A mower's front caster swivels in this upright housing at the end of a steel beam. Heights are from its foot. The 40 mm square beam is welded to its side from 6 to 46 mm, with a 4 mm gusset on top; both are cut to suit it. Two 6004 bearings (20 x 42 x 12 mm) sit at 7 to 19 and 43 to 55 mm. The caster's stem rises to 68 mm, and a hollow cap with a 44 mm spigot, 7 mm long, closes the top. A flat switch 20 mm wide hangs under the beam, fills the height from -2 to 6 mm and reaches to 19 mm from the swivel axis. The wheel's axle lies 96 mm below the foot and 59 mm behind the axis, and can take 500 N upwards and 500 N rearwards together. We need 1,000 a year, for wet outdoor use.

Since it is welded to a beam, S235 steel suits, turned from thick tube. Welding would pull finished seats out of line, so they are left undersize and bored to 41.98 mm in the welded beam, for a light press on the outer rings.

The bearing centres are 36 mm apart. The two loads put 500 x (109 + 59) / 36 = 2.3 kN on the upper bearing and 2.8 kN on the lower, against a static rating of about 5 kN. Between the seats the bore narrows to 37 mm, which leaves a 2.5 mm shoulder for each ring.

Both mouths are 44 mm, so the rings pass freely to short cones at their seats, and the upper mouth takes the cap. An outside diameter of 56 mm leaves 6 mm of wall there and 7 mm round the seats. The 74 mm height covers the stem with the cap on. A notch 21 mm wide and 6.2 mm high in the foot lets the switch in.

CAD program (OpenSCAD, mm):

```openscad
// Swivel tube.

$fn = 96;
eps = 0.01;

SEAT_PRESS = 0.02;
BEAM_Z = 198;
BEAM = 40;
SWIVEL_D = 56;
SWIVEL_Z = 172;
SWIVEL_H = 74;
SWIVEL_BEARING = [20, 42, 12];  // 6004
SWIVEL_BEARINGS_AT = [7, 43];
DROP_SWITCH = [20, 40, 8];
CAP_BORE = 44;
SHOULDER_BORE = 37;
OUTSIDE_EDGE = 0.5;
MOUTH_EDGE = 0.6;

SWIVEL_SHOULDER = [SWIVEL_BEARINGS_AT[0] + SWIVEL_BEARING[2], SWIVEL_BEARINGS_AT[1]];
SWIVEL_SEAT = SWIVEL_BEARING[1] - SEAT_PRESS;
SWIVEL_NOTCH = [DROP_SWITCH[0] + 1, BEAM_Z - BEAM / 2 + 0.2 - SWIVEL_Z];

// Outer profile, (radius, z) with z rising.
function swivel_outside() = [
    [SWIVEL_D / 2 - OUTSIDE_EDGE, 0],
    [SWIVEL_D / 2, OUTSIDE_EDGE],
    [SWIVEL_D / 2, SWIVEL_H - OUTSIDE_EDGE],
    [SWIVEL_D / 2 - OUTSIDE_EDGE, SWIVEL_H]
];

// Two bearing seats behind lead-ins, (radius, z) with z falling.
function swivel_bore(seat) =
    let (
        low = SWIVEL_BEARINGS_AT[0] - 1,
        high = SWIVEL_BEARINGS_AT[1] + SWIVEL_BEARING[2] + 2,
        cone = (CAP_BORE - seat) / 2
    ) [
        [CAP_BORE / 2 + MOUTH_EDGE, SWIVEL_H],
        [CAP_BORE / 2, SWIVEL_H - MOUTH_EDGE],
        [CAP_BORE / 2, high],
        [seat / 2, high - cone],
        [seat / 2, SWIVEL_SHOULDER[1]],
        [SHOULDER_BORE / 2, SWIVEL_SHOULDER[1]],
        [SHOULDER_BORE / 2, SWIVEL_SHOULDER[0]],
        [seat / 2, SWIVEL_SHOULDER[0]],
        [seat / 2, low + cone],
        [CAP_BORE / 2, low],
        [CAP_BORE / 2, MOUTH_EDGE],
        [CAP_BORE / 2 + MOUTH_EDGE, 0]
    ];

difference() {
    rotate_extrude()
        polygon(concat(swivel_outside(), swivel_bore(SWIVEL_SEAT)));

    // Notch for the drop switch, through the +y wall only.
    translate([-SWIVEL_NOTCH[0] / 2, 0, -eps])
        cube([SWIVEL_NOTCH[0], SWIVEL_D, SWIVEL_NOTCH[1] + eps]);
}
```
